Below the scanner slot in a robot's nose, the shell is cut away and needs a dark band to close it. Datum: the shell's inner nose face, the floor and the mid-plane.

- The shell's inside is 497 wide with corner radii of 83.5. It reaches up to 124 round the nose. Its full-height sides begin 149.5 back.
- The slot's floor is a 1.2 mm sheet with its seen face at 168. It joins the band all round.
- A cross wall, 490 wide, stands 150 back.
- The base plate's top is at 65. On it stand two small steel angles, 30 wide and 22 high, 76 either side of the middle, with their upright faces 2.5 back. One M4 screw from below holds each angle to the plate; with it out, the angle comes off with the band.

No gap may show at the shell's edges. For service the band comes off together with the slot's floor, first up and then forward. It carries itself and light knocks. Hands touch its edges. 300 a year.

The band has to disappear behind the shell's edges on three sides. I make it a U of DC01, 1.5 thick, whose outer face runs 1 inside the shell at nose and sides. It starts at 118, which is 6 below the shell's edge, and its ends reach 161.5 back, 12 behind the edges of the full-height sides. Inside, it is 492 wide and so passes the ends of the cross wall.

The top is at 168, level with the slot's floor, which is welded in behind it.

The band's lower edge is 53 above the base plate. Two legs, 30 wide, run down from it in the same flat sheet and end 3 above the plate. They overlap the steel angles by 19, enough for spot welds.

It is cut flat by laser, and its two corners are rolled to 85 outside. The cut edges are broken by 0.2 for the hands, and it is powder coated after welding.

CAD program (FreeCAD, mm):

```python
"""Lower band. The nose points to -x; x = 0 lies 326.5 behind the shell's inner nose face, y = 0 is the mid-plane, and z = 0 is the band's lower edge, 118 above the floor."""

import math

import FreeCAD as App
import Part
from FreeCAD import Vector

SKIN = 1.5
SHEET = 1.5
EDGE_BREAK = 0.2  # brushed onto the cut edges of the large panels that a hand meets
LENGTH, WIDTH, CORNER = 656, 500, 85
BAND_INSET, BAND_END, BAND_LOW = 2.5, -165, 118  # the band tucks inside the shell
BAND_LEG_Y = 76  # the lower band's nose stands on the base plate
FLOOR_Z = 168
NOSE_X = -LENGTH / 2 + BAND_INSET
TAB_WIDTH = 30
BASE_LOW = 61
BASE_THICK = 4
BASE_TOP = BASE_LOW + BASE_THICK


def cut_edges(piece, thickness):
    """Where a sheet's two faces meet its cut outline and openings; round holes are left out."""
    middle = (FLOOR_Z - BAND_LOW) / 2
    edges = []
    for e in piece.Edges:
        centre = e.CenterOfMass
        # upright seams between the flat walls and the round corners
        seam = abs(centre.z - middle) < 1 and centre.x < BAND_END - 1
        if abs(e.Length - thickness) > 0.05 and not seam:
            edges.append(e)
    return edges


def nose(inset, end):
    """The band's outline, less inset, from the nose back to x = end."""
    x = NOSE_X + inset
    y = WIDTH / 2 - BAND_INSET - inset
    r = CORNER - inset
    d = r * (1 - math.sqrt(0.5))
    a, b = Vector(end, y, 0), Vector(x + r, y, 0)
    c, f = Vector(x, y - r, 0), Vector(x, r - y, 0)
    g, h = Vector(x + r, -y, 0), Vector(end, -y, 0)
    outline = Part.Wire([
        Part.LineSegment(a, b).toShape(),
        Part.Arc(b, Vector(x + d, y - d, 0), c).toShape(),
        Part.LineSegment(c, f).toShape(),
        Part.Arc(f, Vector(x + d, d - y, 0), g).toShape(),
        Part.LineSegment(g, h).toShape(),
        Part.LineSegment(h, a).toShape(),
    ])
    return Part.Face(outline)


edge = EDGE_BREAK

height = Vector(0, 0, FLOOR_Z - BAND_LOW)
band = nose(0, BAND_END).extrude(height)
band = band.cut(nose(SKIN, 0).extrude(height))

leg_height = BAND_LOW - BASE_TOP - 2 * SHEET
legs = [
    Part.makeBox(SKIN, TAB_WIDTH, leg_height,
                 Vector(NOSE_X, s * BAND_LEG_Y - TAB_WIDTH / 2, -leg_height))
    for s in (-1, 1)
]
band = band.multiFuse(legs).removeSplitter()

if edge:
    band = band.makeChamfer(edge, cut_edges(band, SKIN))

result = band
Part.show(result)
```
